When the cabinet door's handle is turned, a steel tongue swings up from below and hooks behind this part, which holds the middle of the door against its foam seal.

Use the front inner corner of the door post as datum, at the height of the lock's axis. The axis is 45 mm from the post's inner face. In its locked position the tongue is level, 20 mm high and 3 mm thick. Its tip stops 7 mm short of the post, and its front lies 2 mm behind the frame's front face, sloping back 2 mm more over the tongue's top 7.5 mm to ease it in. The foam pulls it outward with 250 N.

The post's inner face has a row of 4.5 mm round holes, 11 mm behind the front face, one at the lock's height and the others every 25 mm. Stay within 17 mm of the post, to clear the lock's arms, whose round ends swing past 17.2 mm from it and their nuts 20.6 mm. The arms' front is level with the tongue's, but they pass before the tongue draws the door in, while the foam still holds them up to 1.5 mm further out. Conditions are indoor, with dust and some splashes. One per cabinet, 300 a year.

A small angle does this: one leg lies on the post, and the other stands across the tongue's path. It is laser cut from 2 mm S355MC, bent once and zinc plated.

The front leg lies flush with the frame. Its 2 mm thickness puts its back exactly where the tongue's front runs. It reaches 15 mm from the post, so the tongue hooks behind it by 8 mm, and the lock's arms clear it by 2.2 mm. A leg of 18 mm would give the tongue a hold of 11 mm, but would stand 0.8 mm in the arms' way: as the door is locked, their ends would strike the leg's edge and stop the handle, unless the door were pressed in by hand.

The load acts about 9 mm from the other leg. The tongue bears with the lower 12.5 mm of its front, at the striker's lower end, so the load spreads only upward, over about 12.5 + 9 = 21.5 mm of height. The stress is then 250 x 9 / (21.5 x 2² / 6) = 157 MPa. That is 17 above the lowest yield point of plain DC01, 140, so the striker is of S355MC, which yields at 355 MPa or more. At 1.5 mm the stress would be 279 MPa, too near that limit while the spread is only an estimate. The spread still needs a test.

The striker starts 10 mm below the lock's axis, level with the tongue's lower edge, and ends 35 mm above it. That gives room for two 6 mm holes, 25 mm apart, whose thread-forming screws go into the post's own holes and keep the angle from turning.

The part in CadQuery (millimetres):

```python
"""Striker. The origin is the front inner corner of the post, at the lock's height."""

import cadquery as cq

FRAME_Y = 386
GRID = 25
GRID_Y = 375

thickness = 2  # S355MC sheet
radius = 2  # inner bend radius

striker = (
    cq.Workplane("XY")
    .workplane(offset=-10)
    .polyline(
        [
            (-15, 0),  # the lock's arms swing past 17.2 from the post
            (0, 0),
            (0, -22),
            (-thickness, -22),
            (-thickness, -thickness),
            (-15, -thickness),
        ]
    )
    .close()
    .extrude(GRID + 20)
    .edges(cq.selectors.NearestToPointSelector((-thickness, -thickness, GRID / 2)))
    .fillet(radius)
    .edges(cq.selectors.NearestToPointSelector((0, 0, GRID / 2)))
    .fillet(radius + thickness)
)

holes = (
    cq.Workplane("YZ")
    .pushPoints([(GRID_Y - FRAME_Y, z) for z in (0, GRID)])
    .circle(6 / 2)
    .extrude(-thickness)
)

result = striker.cut(holes)
```
